Opposite a servo's driven side, the moving bracket needs a free-turning support on the same axis. Distances are in mm from the servo's rear face. A plastic bush, 7.16 outside, turns on a fixed stub there; its 9.5 flange, 0.5 thick, lies between this part and the servo. A fixed washer, 8 across, closes the stub at 3.95. The bracket's inner face is at 3.85, and its 1.9 sheet has three holes a quarter turn apart on a 14 circle, and is held by two M3 x 5 screws in the opposite pair. The support passes 84 N sideways at stall but no torque, and turns at up to 65 rpm. We need 2,000 a year.

This is a plain disc of 6061-T6, turned and bored, then faced and tapped. It is 3.25 thick and lies from 0.6 to 3.85, flush with the bracket's inner face. That takes 3.1 of screw thread without the tips coming through toward the servo.

The bore is 7.2, so the bush floats in it with 0.04 of play and can turn on either surface. The washer laps the bore by 0.4 all round and keeps disc and bush on the stub. Between flange and washer there is 3.95 - 0.5 - 3.25 = 0.2 of end play, so the bracket isn't pinched between its two supports.

At 19 across, the disc leaves 1.0 of metal outside the M3 threads and 1.9 between them and the bore. The bore has a lead-in on the flange side, where the disc slides over the bush.

CAD program (build123d, mm):

```python
"""Idler. z = 0 is its face toward the servo, 0.6 from the servo's rear face; z counts away from the servo."""

import functools
import math
from build123d import *

LEAD_IN = 0.3
DISC_D = 19
DISC_THICKNESS = 3.25
DISC_CHAMFER = 0.2
DISC_CIRCLE, DISC_THREAD, DISC_COUNTERSINK = 14, 3, 3.3
IDLER_BORE = 7.2
STANDING = (Align.CENTER, Align.CENTER, Align.MIN)
HANGING = (Align.CENTER, Align.CENTER, Align.MAX)


def polar(r, angle, centre=(0, 0)):
    return centre[0] + r * math.cos(math.radians(angle)), centre[1] + r * math.sin(math.radians(angle))


DISC_HOLES = [polar(DISC_CIRCLE / 2, 90 * k) for k in range(4)]


@functools.cache
def seat(d, depth, lead=LEAD_IN):
    """The room of a flat-bottomed bore with a lead-in, down from its mouth."""
    with BuildPart() as bore:
        Cylinder(d / 2, depth, align=HANGING)
        Cone(d / 2, d / 2 + lead, lead, align=HANGING)
    return bore.part


def from_below(places, height):
    """Places for a hole that goes up into a face which looks down."""
    return [Location((x, y, height), (180, 0, 0)) for x, y in places]


def from_above(places, height):
    return [Location((x, y, height)) for x, y in places]


def disc():
    with BuildPart() as plate:
        Cylinder(DISC_D / 2, DISC_THICKNESS, align=STANDING)
        chamfer(plate.edges().filter_by(GeomType.CIRCLE), DISC_CHAMFER)
        with Locations(*from_above(DISC_HOLES, DISC_THICKNESS)):
            CounterSinkHole(DISC_THREAD / 2, DISC_COUNTERSINK / 2, counter_sink_angle=90)
    return plate.part


with BuildPart() as idler:
    add(disc())
    with Locations(*from_below([(0, 0)], 0)):
        add(seat(IDLER_BORE, DISC_THICKNESS), mode=Mode.SUBTRACT)

result = idler.part
```
